This piece joins a ceramic pressure cell to a DN 16 KF port (ISO 2861) and carries a gauge's retainer and cover. Heights run from the flange's face. The clamp needs a bare neck up to 12 mm. The cell, 32 mm across, has its gas face at 35 mm, on a 26 x 2 mm O-ring. A retainer seats at 42 mm, with three M2.5 screws on radius 18.4 at 0°, 125° and 235°, reaching 3.5 mm deep. A spacer's tab, 3.9 wide, reaches out to radius 18 at 180° and 3.2 below that seat. The 48 mm cover starts at 37 mm with a bead of 41.6 bore, 2.8 high; its room above is 44 wide. Its key, 7.9 wide at 90°, reaches in to radius 17.6 and brings 2 Nm; the mould's draft lifts the key's underside to 37.18 mm. Vacuum to 3 bar absolute, damp air and isopropanol vapour; 2,000 a year. The lathe cannot groove end faces.

Stainless steel 304 stands the vapours and turns from bar in one piece, so the wall between port and cell has no joint. The groove's floor lies at 33.5 mm, 1.5 mm under the cell: a 25% squeeze. It runs from 26 to 31.4 mm across, 78% filled, and its inner wall stops vacuum from pulling the ring in. It is milled, then lapped round.

The pocket is 32.2 mm wide, and its floor stays 0.2 mm below the cell, so ceramic never bears on steel. A 10 mm inlet opens into a shallow cone under the diaphragm.

Slot, keyway and tapped holes are milled in one set-up, which fixes their angles to each other; slot and keyway have 1.5 mm corners for the cutter. The tapped holes are blind and outside the seal. The cover's groove is 3 mm high under a 43.8 mm land, which keeps the bead from lifting off.

CAD program (build123d, mm):

```python
"""Body."""

import math
from build123d import *

FLANGE_D, FLANGE_RIM, FLANGE_TAPER = 30, 3, 15
RECESS_D, RECESS_DEPTH = 17.2, 2.5
NECK_D, NECK_FILLET, BAND_D, EDGE = 16, 1, 48, 0.3
NECK_Z = FLANGE_RIM + (FLANGE_D - NECK_D) / 2 * math.tan(math.radians(FLANGE_TAPER))
CONE_Z, BAND_Z, COVER_Z = 16, 25.5, 37
GROOVE_D, LAND_D, LAND_Z, BODY_H = 41.6, 43.8, 40, 42  # groove and land for the cover
KEYWAY_W, KEYWAY_Y, KEYWAY_DEPTH, SLOT_R = 8, 17.5, 4.9, 1.5  # the keyway takes a hand's twist from the cover
INLET_D, CHAMBER_DEPTH = 10, 0.8
FREE_D = 24
CELL_T, DIAPHRAGM_T = 5, 0.5  # the diaphragm bows 0.018 at 2000 mbar and 0.027 at 3 bar
RIM_H = 0.06  # rim inside the cell, between its base and its diaphragm
BASE_T = CELL_T - DIAPHRAGM_T - RIM_H
NOTCH_W = 4
NOTCH_DEPTH = 1.5
SPACER_T = 2
TAB_X = -18
SPACER_Z = BODY_H - SPACER_T
BASE_Z = SPACER_Z - BASE_T
CELL_Z = BASE_Z - RIM_H - DIAPHRAGM_T
SEAL_BORE, SEAL_CORD, SEAL_GROOVE_D = 26, 2, 31.4
SEAL_Z = CELL_Z - 0.75 * SEAL_CORD  # 25% squeeze: about 180 N hold the cell up against 62 N of air
POCKET_D, POCKET_Z = 32.2, CELL_Z - 0.2  # the ceramic never bears on steel
BOLT_R = 18.4
BOLT_ANGLES = (0, 125, 235)
BOLT_DEPTH, BOLT_DRILL_DEPTH = 4.5, 6
THREAD_D = 2.5
THREAD_PITCH = 0.45
THREAD_SINK = 3
INWARD = (Align.MAX, Align.CENTER)
BOLTS = [Rot(0, 0, angle) * Pos(BOLT_R, 0) for angle in BOLT_ANGLES]


def corners(section, *places):
    """The corners of a half section at these (diameter, height)."""
    return [section.vertices().sort_by_distance((d / 2, z, 0))[0] for d, z in places]


with BuildPart() as body:
    with BuildSketch(Plane.XZ) as section:
        outside = [(RECESS_D, 0), (FLANGE_D, 0), (FLANGE_D, FLANGE_RIM), (NECK_D, NECK_Z), (NECK_D, CONE_Z),
                   (BAND_D, BAND_Z), (BAND_D, COVER_Z), (GROOVE_D, COVER_Z), (GROOVE_D, LAND_Z), (LAND_D, LAND_Z), (LAND_D, BODY_H)]
        inside = [(POCKET_D, BODY_H), (POCKET_D, POCKET_Z), (FREE_D, POCKET_Z),
                  (INLET_D, POCKET_Z - CHAMBER_DEPTH), (INLET_D, RECESS_DEPTH), (RECESS_D, RECESS_DEPTH)]
        Polygon([(d / 2, z) for d, z in outside + inside], align=None)
        fillet(corners(section, (NECK_D, NECK_Z), (NECK_D, CONE_Z)), NECK_FILLET)
        chamfer(corners(section, (FLANGE_D, 0), (RECESS_D, 0), (BAND_D, COVER_Z), (LAND_D, BODY_H), (POCKET_D, BODY_H)), EDGE)
    revolve(axis=Axis.Z)
    with BuildSketch(Plane.XY.offset(SEAL_Z)):  # its inner wall holds the O-ring against vacuum
        Circle(SEAL_GROOVE_D / 2)
        Circle(SEAL_BORE / 2, mode=Mode.SUBTRACT)
    extrude(amount=SEAL_CORD, mode=Mode.SUBTRACT)
    top = Plane.XY.offset(BODY_H)
    with BuildSketch(top), Locations((0, KEYWAY_Y + KEYWAY_W / 2)):
        RectangleRounded(KEYWAY_W, KEYWAY_W, SLOT_R)
    extrude(amount=-KEYWAY_DEPTH, mode=Mode.SUBTRACT)
    with BuildSketch(top):  # slot for the spacer's tab
        RectangleRounded(SLOT_R - TAB_X, NOTCH_W, SLOT_R, align=INWARD)
    extrude(amount=-SPACER_T - NOTCH_DEPTH, mode=Mode.SUBTRACT)
    with Locations(top), Locations(BOLTS):
        CounterSinkHole(THREAD_D / 2, THREAD_SINK / 2, BOLT_DEPTH, counter_sink_angle=90)
        Hole((THREAD_D - THREAD_PITCH) / 2, BOLT_DRILL_DEPTH)

result = body.part
```
